Background: an exoskeleton's thigh and shank change length by a bar that slides along a link. A hand lever with an M6 stud locks them through this nut. Heights are from the bar's seat for the nut, toward the lever.
- The bar is 4 mm thick there, with a 9.0 mm slot. Beside it run 3.1 mm holes, 7.5 either side of the middle: every 5 mm on the shank's bar, only four on the thigh's, at ±5 along it.
- Four bought 3 mm dowels, fixed in the nut, engage those holes. On the thigh they reach on through the bar, into holes every 5 mm in the link.
- On the shank, the link above has a pocket 12.2 × 9.0, up to height 10.5, which must take the nut's load.
- Below the seat lies a recess 22 wide, 25 long at its shortest and 7 deep. The nut must drop 3 mm in it to unlock, without standing out.
- The stud reaches 2 mm below the seat.
- 1,000 N acts along the bar.
- 120 a year.

The nut has two jobs: to pull the play out and, on the shank, to pass 1,000 N from the dowels into the link. A T shape does both. Its flange, 24 × 21 and 3.5 thick, carries the dowels at ±5 and ±7.5. Dropped by 3 mm, it still lies 0.5 inside the recess.

The round-ended boss, 12 × 8.8, slides in the slot with 0.2 of play and cannot turn with the lever. It rises 10 mm, into the link's pocket. Around the thread it has about 61 mm² left, so the load shears it with only 16 MPa. Its wall beside the thread is just 1.4 mm, which is why I take C45 steel rather than aluminium. The stud has 12 mm of thread when locked.

Boss, flange, thread and dowel holes are milled in one set-up, so they stay true to each other. The dowel holes are 0.02 under size for a press fit. Then the back is faced in soft jaws and the nut blackened.

The model, in build123d:

```python
"""Clamp nut. Its four pegs lock the bar to the link, and the lever draws both together.
Z points toward the lever; the bar's seat for the nut, from which the brief counts heights, lies at z = -7."""

from build123d import *

LEAD_IN = 0.5
THIGH_LEVER = 118
NUT_BOSS = (12, 8.8)
NUT_FLANGE = (24, 21)
NUT_BOTTOM = -10.5
NUT_SHOULDER = -7
NUT_TOP = 3
PEG_D = 3
PEG_ROW = 7.5
TICK_STEP = 5
UP = (Align.CENTER, Align.CENTER, Align.MIN)
CENTRE = [(0, 0)]


def outline(corners):
    """A polygon; a third number rounds that corner."""
    with BuildSketch() as sketch:
        Polygon(*[c[:2] for c in corners], align=None)
        for corner in corners:
            if len(corner) > 2:
                fillet(sketch.vertices().sort_by_distance((*corner[:2], 0))[0], corner[2])
    return sketch.sketch


def oblong(x0, x1, y0, y1, r=0.0):
    return outline([(x, y, r) if r else (x, y) for x, y in ((x0, y0), (x1, y0), (x1, y1), (x0, y1))])


def slot(x0, x1, width, y=0.0):
    """Round-ended, x0 to x1 overall."""
    with BuildSketch() as sketch:
        with Locations(((x0 + x1) / 2, y)):
            SlotOverall(x1 - x0, width)
    return sketch.sketch


def slab(sketch, z0, z1, mode=Mode.ADD, on=Plane.XY):
    extrude(on.offset(z0) * sketch, z1 - z0, dir=on.z_dir, mode=mode)


def post(spots, d, z0, z1, mode=Mode.ADD, on=Plane.XY):
    with Locations([on.location * Pos(*spot, min(z0, z1)) for spot in spots]):
        Cylinder(d / 2, abs(z1 - z0), align=UP, mode=mode)


def bore(spots, d, z0, z1, on=Plane.XY):
    post(spots, d, z0, z1, Mode.SUBTRACT, on)


def sink(spots, d, z, way, depth=LEAD_IN, on=Plane.XY):
    """A 90 degree mouth on holes of d in the face at z, which looks along way."""
    with Locations([on.location * Pos(*spot, z) * Rot(90 + 90 * way, 0, 0) for spot in spots]):
        Cone(d / 2 + depth, d / 2, depth, align=UP, mode=Mode.SUBTRACT)


FIT = 0.02


def centred(size, r=3):
    return oblong(-size[0] / 2, size[0] / 2, -size[1] / 2, size[1] / 2, r)


def peg_holes(first, travel=0, step=TICK_STEP):
    """For the four pegs of a nut that lies at first, and at each step from there on over travel."""
    places = range(first - TICK_STEP, first + travel + TICK_STEP + 1, step)
    return [(x, k * PEG_ROW) for x in places for k in (1, -1)]


NUT_PEGS, SLIDER_HOLES = (peg_holes(x, step=2 * TICK_STEP) for x in (0, THIGH_LEVER))


def t_block(flange, flange_z, boss_z):
    slab(centred(flange, 6), *flange_z)
    slab(slot(-NUT_BOSS[0] / 2, NUT_BOSS[0] / 2, NUT_BOSS[1]), *boss_z)


with BuildPart() as nut:
    t_block(NUT_FLANGE, (NUT_BOTTOM, NUT_SHOULDER), (NUT_SHOULDER, NUT_TOP))
    bore(CENTRE, 6, NUT_BOTTOM, NUT_TOP)
    bore(NUT_PEGS, PEG_D - FIT, NUT_BOTTOM, NUT_SHOULDER)
    sink(NUT_PEGS, PEG_D - FIT, NUT_BOTTOM, -1, 0.3)

result = nut.part
```
